This is the lower right leg of a toy parrot that crouches and stretches 2.5 times a second. The leg is not driven. It follows the hips and must fold freely, and it should look like a black, scaly bird's leg from outside. The thigh's swing in turn sets the pitch of the bird's body.

Take the knee axis as datum, x toward the ankle, z outward. Near the knee the thigh lies outside z 0; its inner part, which reaches in to z -5.1, ends 7.3 mm from the knee axis. The thigh is 8.6 mm wide with a round end of 4.3 mm radius, and carries a 3.8 mm boss that points inward to z -3.6. A pin with a head 5 mm across and 0.7 mm high closes the boss. The thigh folds toward the shin on the +y side, and the inside angle of the knee runs from 53 to 119 degrees.

The ankle axis is 17.8 mm from the knee. A 2 mm pin is fixed there in two cheeks of the foot, 4.8 mm apart at the pin and centred on z 0. The axis stands 2.4 mm above the log. Apart from a child's hand, loads are tiny.

Free folding decides this shape. The knee half sits wholly inside the thigh's plane, 0.12 mm clear of it, and the scaly outer cladding starts only beyond a slanted edge. The thigh can then sweep down to 53 degrees without touching it. The thigh's inner part stays 2 mm clear of the shank.

The knee bore is 4 mm on the 3.8 mm boss. A 5.4 mm counterbore hides the pin's head and leaves about 0.27 mm of end play. The ankle hole is 2.12 mm, which keeps the joint loose but not sloppy.

The shank is 4.4 mm thick, so it has about 0.2 mm to each cheek of the foot. The spine along the cladding stands 0.08 mm proud, and still clears its cheek by about 0.15 mm when the leg is folded. Its ankle end has a radius of about 2.2 mm, just under the 2.4 mm that the log allows.

It is black ABS from a two-plate mould parted on z 0. Both bores run along the draw, and the scales face it, so no slide is needed.

The part in build123d (millimetres):

```python
"""Right shin."""

import math
from build123d import *

PIN_D = 2
LINK_PLAY = 0.12  # in the pivots that set the bird's pitch
GUIDE_SLOT = 4
KNEE = (-39.8, 90)
ANKLE = (-31.5, 74.3)
SHIN_L = math.dist(KNEE, ANKLE)
SHIN_W = 6
SHIN_HALF = 2.2
KNEE_R = 4.9
KNEE_STUB = 3.6
SCALE_PITCH = 1.5
KNEE_HEAD_D = 5
KNEE_PLAY = 0.12


def toward(point, distance, degrees):
    return point[0] + distance * math.cos(math.radians(degrees)), point[1] + distance * math.sin(math.radians(degrees))


def bearing(a, b):
    return math.degrees(math.atan2(b[1] - a[1], b[0] - a[0]))


def polygon(points, r=0):
    face = Face(Wire.make_polygon([(*p, 0) for p in points]))
    face = face.fillet_2d(r, face.vertices()) if r else face
    return face if face.normal_at().Z > 0 else polygon(points[::-1], r)


def oblong(u0, u1, v0, v1, r=0):
    return polygon([(u0, v0), (u1, v0), (u1, v1), (u0, v1)], r)


def disc(at, d):
    return Face(Wire.make_circle(d / 2, Plane((*at, 0))))


def belt(*circles):
    """The outline that a string makes round circles (centre, radius), listed anticlockwise."""
    pairs = list(zip(circles, circles[1:] + circles[:1]))
    ways = [bearing(a, b) - math.degrees(math.acos((p - q) / math.dist(a, b))) for (a, p), (b, q) in pairs]
    edges = []
    for ((a, p), (b, q)), way, then in zip(pairs, ways, ways[1:] + ways[:1]):
        edges.append(Edge.make_line(toward(a, p, way), toward(b, q, way)))
        edges.append(Edge.make_three_point_arc(*(toward(b, q, way + (then - way) % 360 * k / 2) for k in range(3))))
    return Face(Wire(edges))


def slot(a, b, w):
    return belt((a, w / 2), (b, w / 2))


def curved(*runs):
    """A closed outline: each run of points is a smooth curve, and straight lines join the runs."""
    edges = []
    for run, after in zip(runs, runs[1:] + runs[:1]):
        if len(run) > 1:
            edges.append(Edge.make_spline([Vector(p) for p in run]))
        if math.dist(run[-1], after[0]) > 1e-6:
            edges.append(Edge.make_line(run[-1], after[0]))
    return Face(Wire(edges))


def prism(outline, axis, start, end, draft=0):
    """The outline, drawn in (y, z), (x, z) or (x, y), extruded along x, y or z; it narrows toward the end by the draft."""
    plane = {"x": Plane.YZ.offset(start), "y": Plane.XZ.offset(-start), "z": Plane.XY.offset(start)}[axis]
    rise = (0, 0, abs(end - start))
    solid = Solid.extrude_taper(outline, rise, draft) if draft else Solid.extrude(outline, rise)
    return plane * (solid if (end > start) == (axis != "y") else solid.mirror(Plane.XY))


def pad(outline, axis, start, end, draft=0):
    add(prism(outline, axis, start, end, draft))


def pocket(outline, axis, start, end, draft=0):
    add(prism(outline, axis, start, end, draft), mode=Mode.SUBTRACT)


def trim(outline, axis, start, end, draft=0):
    add(prism(outline, axis, start, end, draft), mode=Mode.INTERSECT)


def hole(at, d, axis, start, end, draft=0):
    pocket(disc(at, d), axis, start, end, draft)


def lead_in(at, d, axis, start, way):
    """The chamfer at the mouth of a bore that runs from the start along the axis, this way."""
    hole(at, d + 0.5, axis, start, start + way * 0.3, 45)


def turned(profile, axis=Axis.Z):
    """A profile of (radius, z), or of (x, radius), revolved."""
    return Solid.revolve(Plane.XZ * (profile if isinstance(profile, Face) else polygon(profile)), 360, axis)


def ribbed(start, end, radius, depth):
    """Points of a profile with a scale at each pitch; radius(x) is its crest."""
    count = round((end - start) / SCALE_PITCH)
    xs = [start + (end - start) * k / count for k in range(count + 1)]
    return [[(a, radius(a) - depth), ((a + b) / 2, radius((a + b) / 2)), (b, radius(b) - depth)] for a, b in zip(xs, xs[1:])]


def scaled_rod(start, end, radius):
    """A rod along x with a row of scales and ball ends."""
    first, last = radius(start) - 0.3, radius(end) - 0.3
    arcs = [[toward((start, 0), first, turn) for turn in (180, 135, 90)], *ribbed(start, end, radius, 0.3), [toward((end, 0), last, turn) for turn in (90, 45, 0)]]
    return turned(Face(Wire([*(Edge.make_three_point_arc(*arc) for arc in arcs), Edge.make_line(arcs[-1][-1], arcs[0][0])])), Axis.X)


def cladding(length, width, height):
    """The scaly outside of a leg: part of a rod whose axis lies behind z = 0."""
    r = (width**2 / 4 + height**2) / (2 * height)
    y = 0.29 * width
    z = height - r + math.sqrt(r**2 - y**2)
    grooves = [prism(polygon([(side * (y - 0.1), z - 0.5), (side * (y + 1), z + 0.1), (side * (y - 0.4), z + 1)]), "x", -10, 40) for side in (-1, 1)]  # part each ring into scales
    return (Pos(0, 0, height - r) * Rot(180, 0, 0) * scaled_rod(0, length, lambda x: r) & prism(oblong(-10, 40, -10, 10), "z", 0, 10)) - grooves


SHIN_SLANT = [(4.1, 4), (8.7, -4)]  # the cladding ends on it, and lets the knee fold


def knee_recess():
    """Play beside the thigh, over all of its sweep."""
    sweep = polygon([(-12, 7), *SHIN_SLANT, (-12, -7)])
    return prism(sweep, "z", -KNEE_PLAY, 1) + prism(disc((0, 0), 2 * KNEE_R + 0.2), "z", -KNEE_PLAY, 1)


def make_left_shin():
    """Origin on the knee, x toward the ankle, z outward."""
    with BuildPart() as shin:
        add(cladding(SHIN_L - 1, SHIN_W, SHIN_HALF))
        trim(polygon([*SHIN_SLANT, (SHIN_L - 2.2, -4), (SHIN_L - 2.2, 4)]), "z", 0, 4)
        pad(slot((7.6, 0), (SHIN_L - 3, 0), 1.3), "z", 1, SHIN_HALF + 0.08, 8)
        pad(belt(((SHIN_L - 3, 0), 2.4), ((SHIN_L, 0), 2.15)), "z", 0, SHIN_HALF, 3)
        pad(belt(((0, 0), 3.6), ((SHIN_L, 0), 2.2)), "z", 0, -SHIN_HALF, 3)
        add(turned(curved([(KNEE_R, 0), (4.6, -2.4), (3.7, -4.4)], [(0, -4.4)], [(0, 0)])))
        add(knee_recess(), mode=Mode.SUBTRACT)
        hole((0, 0), GUIDE_SLOT, "z", -5, 0)
        lead_in((0, 0), GUIDE_SLOT, "z", -KNEE_PLAY, -1)
        hole((0, 0), KNEE_HEAD_D + 0.4, "z", -5, 0.15 - KNEE_STUB)
        hole((SHIN_L, 0), PIN_D + LINK_PLAY, "z", -3, 3)
    return shin.part


with BuildPart() as shin:
    add(make_left_shin().mirror(Plane.XZ))

result = shin.part
```
